We need the plate that sits on the forearm and carries a prosthetic hand's cord tensioner, 300 a year. Datum mid-wrist, X to the fingers, Z up, in mm.

- Padded arm: R29 about Z −7.
- Arch, ahead of X −28: seats on R72.7 about Z −47.7. M3 screws from below at X −12 (±10.5° round that centre) and X −23 (±15.5°).
- Wheel, X −72, from Z 25.5: 20 wide, 5.4 high, 15 saw teeth on top; 12 mm hub to Z 33.4, keyed from above.
- Yoke, X −41.5, Z 25.1 to 29.1: 29 wide, 23.5 long, rocks 13° each way. Its shackle, 5 wide, 6.3 high, from 8.5 behind the yoke's middle to 2.5 ahead, slides 10.3 each way; stop both.
- Cover from below, 38 wide, to X −92.5. M3 screws at X −87 and X −69.5 (±11°).
- Two eyelets, 4 × 6, ending at X −1, Y ±5.7, Z 28.1.
- Two 20 mm straps, X −50 and −98.
- All seven screws hold in M3 heat-set inserts, 4 × 3.

Cords pull 145 N.

At 300 a year, a shape with this many pockets suits sintered PA12: no tool, and no draft in the recesses. It is built standing on its edge to stay flat.

Wheel, yoke and cover go in from below, so the crown over them stays closed except for the hub's hole. The crown stands at Z 35.4 over the wheel, 2 mm above the hub, which keeps knocks off it. The well's ceiling carries the matching saw teeth, so a spring under the wheel can lock it.

The yoke's track stops its rocking, and the ends of a narrower groove stop the shackle. 

Under the middle, a 47 mm wide saddle is hollowed to R29 for the padded arm. Ahead of it the underside is cut to R72.7 for the arch. On either side each strap passes through a slot 22 mm long and turns round a 4.4 mm round bar, which has no edge to cut the webbing.

CAD program (FreeCAD, mm):

```python
"""Forearm plate."""

import FreeCAD as App
import Part
from FreeCAD import Vector
from math import copysign, cos, dist, pi, radians, sin, sqrt, tan

FAR = 100  # length of a cut that goes right through
GAP = 0.3  # between printed faces that move
SCREW_L = 6
INSERT_D = 4
TIP_ROOM = 0.5
CORD_D = 0.8
UNDER_Z, UNDER_R = 22.3, 70  # the plate's underside: height of its middle, and radius
ARCH_T = 2.7
ARCH_REAR = -28
ARCH_SCREW_AT = [(-12, 10.5), (-23, 15.5)]  # x, and angle round the arm: the front pair holds against the cords, the rear pair when the hand, bent right back, bears on the arch
PLATE_FRONT = -1
PLATE_ROWS = [  # x, half width, height of the crown, thickness at the edge
    (PLATE_FRONT, 21, 27.6, 4.8),
    (-18, 30, 32.8, 7),
    (-36, 35.2, 33.6, 5),
    (-72, 35.5, 35.4, 4),
    (-106, 35.5, 31.5, 4),
    (-122, 29, 28, 3),
    (-134, 14, 25, 2.2),
]
HOOD_ROWS = [(-28, -9, 9, 25.5, 31, 3), (-14, -10, 10, 24, 31.2, 3), (PLATE_FRONT + 1.5, -11, 11, 23.5, 31.4, 3.5)]
HOOD_R = 28  # of its front edge, seen from above
EXIT_Y, EXIT_Z, FAN_X = 5.7, 28.2, -7
EYELET_D = 4
EYELET_PLAY = 0.1
SADDLE_REAR, SADDLE_W, SADDLE_Z, SADDLE_FOOT = -116, 47, 22, 11.5  # under the plate, hollowed to the padded arm
WHEEL_X = -72
WHEEL_Z = 25.5
WHEEL_D = 20
WHEEL_HUB_D = 12
SPOOL_D = 9
WHEEL_FACE = 5.4
TEETH, TOOTH_H, TOOTH_IN = 15, 1.6, 7.6
WHEEL_TURN = 120
WHEEL_PLAY = 0.4
COVER_W, COVER_EAR_R, COVER_SCREW_AT = 38, 5.5, [(-87, 0), (-69.5, 11), (-69.5, -11)]  # x, and angle round the arm
YOKE_X, YOKE_Z, YOKE_L, YOKE_W, YOKE_T = -41.5, 25.1, 23.5, 29, 4
YOKE_FLANK, YOKE_PLAY = 11.2, 0.25
YOKE_ROCK = 13
YOKE_TIP_R = 0.8
SHACKLE_T = 1
SHACKLE_W = 5
SHACKLE_GAP = 4.3
SHACKLE_NOSE = 2.5
SHACKLE_TAIL = 8.5
TRACK_CORNER, NECK_W = 2.5, 12
CUFF_X = (-50, -98)
CUFF_R = 26
CUFF_T = 3
STRAP_W = 20
STRAP_T = 1.5
BAR_D, BAR_Z = 4.4, 16.5
BAR_Y = CUFF_R + CUFF_T + STRAP_T + BAR_D / 2
LINER_T = 3


def section(x, y0, y1, z0, z1, fullness, count=6):
    """A rounded outline across X: fullness 2 is an ellipse, 6 nearly square."""
    mid = (z0 + z1) / 2
    power = 2 / fullness
    points = []
    for quarter in range(4):
        fine = []
        for k in range(201):
            angle = pi / 2 * (quarter + k / 200)
            c, s = round(cos(angle), 12), round(sin(angle), 12)
            y = (y0 + y1) / 2 + (y1 - y0) / 2 * copysign(abs(c) ** power, c)
            z = mid + ((z1 if s > 0 else z0) - mid) * abs(s) ** power
            fine.append((y, z))
        run = [0]
        for a, b in zip(fine, fine[1:]):
            run.append(run[-1] + dist(a, b))
        for k in range(count):
            at = run[-1] * k / count
            i = max(j for j in range(200) if run[j] <= at)
            a, b = Vector(x, *fine[i]), Vector(x, *fine[i + 1])
            points.append(a + (b - a) * ((at - run[i]) / (run[i + 1] - run[i])))
    rim = Part.BSplineCurve()
    rim.interpolate(Points=points, PeriodicFlag=True, Parameters=[float(k) for k in range(len(points) + 1)])
    return Part.Wire([rim.toShape()])


def sculpt(rows):
    """A smooth solid along X through rows."""
    return Part.makeLoft([section(*row) for row in rows], True, False, False, 8)


def rod(start, end, diameter):
    start, end = Vector(start), Vector(end)
    return Part.makeCylinder(diameter / 2, (end - start).Length, start, end - start)


def slab(x0, x1, y0, y1, z0, z1):
    return Part.makeBox(x1 - x0, y1 - y0, z1 - z0, Vector(x0, y0, z0))


def prism(corners, height):
    """An upright solid on the XY plane."""
    points = [Vector(x, y, 0) for x, y in corners]
    return Part.Face(Part.makePolygon(points + points[:1])).extrude(Vector(0, 0, height))


def uprights(solid):
    return [e for e in solid.Edges if e.BoundBox.ZLength > 1]


def under(x, angle=0):
    """A place on the underside of arch or plate, with Z toward the arm."""
    axis = Vector(1, 0, 0)
    return App.Placement(Vector(x, 0, UNDER_Z - UNDER_R), App.Rotation(axis, angle)) * App.Placement(
        Vector(0, 0, UNDER_R + 0.1), App.Rotation(axis, 180)
    )


def lying_cylinder(radius, x0, x1, z):
    """A cylinder along X, with its seam at the bottom."""
    cylinder = Part.makeCylinder(radius, x1 - x0)
    cylinder.Placement = App.Placement(Vector(x0, 0, z), App.Rotation(Vector(0, 1, 0), 90))
    return cylinder


def forearm_room(x0=-2 * FAR, x1=FAR, lift=0):
    return lying_cylinder(UNDER_R + lift, x0, x1, UNDER_Z - UNDER_R)


def padded_arm():
    return lying_cylinder(CUFF_R + LINER_T, -2 * FAR, 0, ARM_Z)


ARM_Z = SADDLE_Z - LINER_T - CUFF_R
ARCH_SCREWS = [under(x, side * angle) for x, angle in ARCH_SCREW_AT for side in (1, -1)]
COVER_SCREWS = [under(x, angle) for x, angle in COVER_SCREW_AT]
PLATE_SCREWS = ARCH_SCREWS + COVER_SCREWS


def crown(x, half, top, edge):
    """A section of the forearm plate, before its underside is hollowed."""
    low = UNDER_Z - UNDER_R + sqrt(UNDER_R**2 - half**2)
    rise = top - low - edge
    radius = (half**2 + rise**2) / (2 * rise)
    centre = top - radius
    # the upper corners are rounded
    r = 1.2
    y = half - r
    z = centre + sqrt((radius - r) ** 2 - y**2)
    out = Vector(0, y, z - centre).normalize()
    halfway = (out + Vector(0, 1, 0)).normalize()
    on_arc = Vector(x, y, z) + out * r
    on_round = Vector(x, y, z) + halfway * r

    def other(p):
        return Vector(p.x, -p.y, p.z)

    side, foot = Vector(x, half, z), Vector(x, half, 0)
    return Part.Wire([
        Part.Arc(on_arc, Vector(x, 0, top), other(on_arc)).toShape(),
        Part.Arc(other(on_arc), other(on_round), other(side)).toShape(),
        Part.LineSegment(other(side), other(foot)).toShape(),
        Part.LineSegment(other(foot), foot).toShape(),
        Part.LineSegment(foot, side).toShape(),
        Part.Arc(side, on_round, on_arc).toShape(),
    ])


def ratchet(z, play=0):
    """A crown of saw teeth with no flat tops: the cords' pull draws it down the ramps onto the upright flanks."""
    r0 = TOOTH_IN - play
    r1 = WHEEL_D / 2 - 0.2 + play
    ends = []
    for angle, height in ((0, TOOTH_H), (360 / TEETH - 0.5, 0.02)):
        c, s = cos(radians(angle)), sin(radians(angle))
        low, high = z - 0.5, z + height + play / 3
        corners = [Vector(r * c, r * s, h) for r, h in ((r0, low), (r1, low), (r1, high), (r0, high))]
        ends.append(Part.makePolygon(corners + corners[:1]))
    tooth = Part.makeLoft(ends, True, True)
    return [tooth.rotated(Vector(0, 0, 0), Vector(0, 0, 1), k * 360 / TEETH) for k in range(TEETH)]


def cover_form(play=0):
    """The cover under wheel and yoke, before its underside is hollowed."""
    front, half, ear = ARCH_REAR - 0.4 + 2 * play, COVER_W / 2 + play, COVER_SCREW_AT[0][0] - COVER_EAR_R - play
    form = prism([(front, half), (WHEEL_X - 4, half), (ear, COVER_EAR_R + play), (ear, -COVER_EAR_R - play), (WHEEL_X - 4, -half), (front, -half)], FAR)
    form = form.makeFillet(COVER_EAR_R, [e for e in uprights(form) if e.CenterOfMass.x < WHEEL_X])
    return form.common(forearm_room(lift=ARCH_T))


CORD_Z = YOKE_Z + YOKE_T / 2
SPOOL_R = (SPOOL_D + CORD_D) / 2
YOKE_TRAVEL = round(SPOOL_R * radians(WHEEL_TURN), 1)
EXIT_X = PLATE_FRONT + 0.5


def track(height):
    """The yoke's room, in which it can rock at every setting."""
    # the middle of the rounding at the tip of a horn, which reaches furthest
    x = YOKE_L / 2 - YOKE_TIP_R
    y = YOKE_W / 2 / cos(radians(YOKE_FLANK)) - YOKE_L / 2 * tan(radians(YOKE_FLANK))
    y -= YOKE_TIP_R * tan(radians(45 - YOKE_FLANK / 2))
    reach = x * cos(radians(YOKE_ROCK)) + y * sin(radians(YOKE_ROCK)) + YOKE_TIP_R + YOKE_TRAVEL
    half = YOKE_W / 2 + YOKE_PLAY
    room = slab(YOKE_X - reach, YOKE_X + reach, -half, half, 0, height)
    return room.makeFillet(TRACK_CORNER, uprights(room))


def shackle_groove():
    """The shackle's way. Its ends in the plate stop the wheel."""
    half, high = SHACKLE_W / 2 + YOKE_PLAY, SHACKLE_GAP / 2 + SHACKLE_T + YOKE_PLAY
    return slab(YOKE_X - YOKE_TRAVEL - SHACKLE_TAIL, YOKE_X + YOKE_TRAVEL + SHACKLE_NOSE, -half, half, CORD_Z - high, CORD_Z + high)


def plate_channel(side):
    """Where the cords enter and leave the plate's nose."""
    return Vector(FAN_X, side * EXIT_Y, CORD_Z + 0.5), Vector(EXIT_X, side * EXIT_Y, EXIT_Z)


plate = Part.makeLoft([crown(*row) for row in PLATE_ROWS], True, False, False, 8)
hood_front = Part.makeCylinder(HOOD_R, FAR, Vector(EXIT_X - sqrt(HOOD_R**2 - EXIT_Y**2), 0, -FAR / 2))
hood = sculpt(HOOD_ROWS).common(hood_front)
plate = plate.fuse(hood).cut(forearm_room())

# the saddle, and the arch's seat ahead of it
corners = [
    Vector(x, -SADDLE_W / 2, z)
    for x, z in ((SADDLE_REAR, SADDLE_FOOT), (ARCH_REAR, SADDLE_FOOT), (ARCH_REAR, YOKE_Z), (SADDLE_REAR - 8, YOKE_Z))
]
saddle = Part.Face(Part.makePolygon(corners + corners[:1])).extrude(Vector(0, SADDLE_W, 0))
saddle = saddle.makeFillet(0.6, [e for e in saddle.Edges if e.CenterOfMass.z < SADDLE_FOOT + 0.1 and e.BoundBox.XLength > 1])
saddle = saddle.common(forearm_room(lift=1)).cut(padded_arm())
plate = plate.fuse(saddle).removeSplitter()
plate = plate.cut(forearm_room(ARCH_REAR - 0.2, lift=ARCH_T))

# strap slots, each closed by a round bar
slot_w = BAR_D + 2 * STRAP_T + 3
for x in CUFF_X:
    for side in (1, -1):
        y = side * BAR_Y
        plate = plate.cut(slab(x - STRAP_W / 2 - 1, x + STRAP_W / 2 + 1, y - slot_w / 2, y + slot_w / 2, BAR_Z - FAR / 2, BAR_Z + FAR / 2))
        plate = plate.fuse(rod((x - STRAP_W / 2 - 3, y, BAR_Z), (x + STRAP_W / 2 + 3, y, BAR_Z), BAR_D))

# the cover's recess, and the wheel's well with the ratchet in its ceiling
plate = plate.cut(cover_form(0.2)).removeSplitter()
well = Part.makeCylinder((WHEEL_D + WHEEL_PLAY) / 2, WHEEL_Z + WHEEL_FACE)
hub = Part.makeCylinder((WHEEL_HUB_D + WHEEL_PLAY) / 2, FAR)
well = well.multiFuse([hub] + ratchet(WHEEL_Z + WHEEL_FACE, GAP)).removeSplitter()
plate = plate.cut(well.translated(Vector(WHEEL_X, 0, 0)))

# the yoke's track, the shackle's groove, and the fan that gathers the cords into the seats of two eyelets
height = YOKE_Z + YOKE_T + YOKE_PLAY
neck = slab(WHEEL_X, WHEEL_X + WHEEL_D, -NECK_W / 2, NECK_W / 2, 0, height)
wide, narrow = YOKE_W / 2, EXIT_Y + EYELET_D / 2 + GAP
fan = prism([(YOKE_X, -wide), (FAN_X, -narrow), (FAN_X, narrow), (YOKE_X, wide)], height)
plate = plate.cut(track(height).multiFuse([neck, fan]).removeSplitter())
plate = plate.cut(shackle_groove())
for side in (1, -1):
    throat, mouth = plate_channel(side)
    along = (mouth - throat).normalize()
    plate = plate.cut(rod(throat - along * GAP, mouth + along, EYELET_D + EYELET_PLAY))
for screw in PLATE_SCREWS:
    plate = plate.cut(rod(screw.Base, screw.multVec(Vector(0, 0, -SCREW_L - TIP_ROOM)), INSERT_D))

result = plate.removeSplitter()
Part.show(result)
```
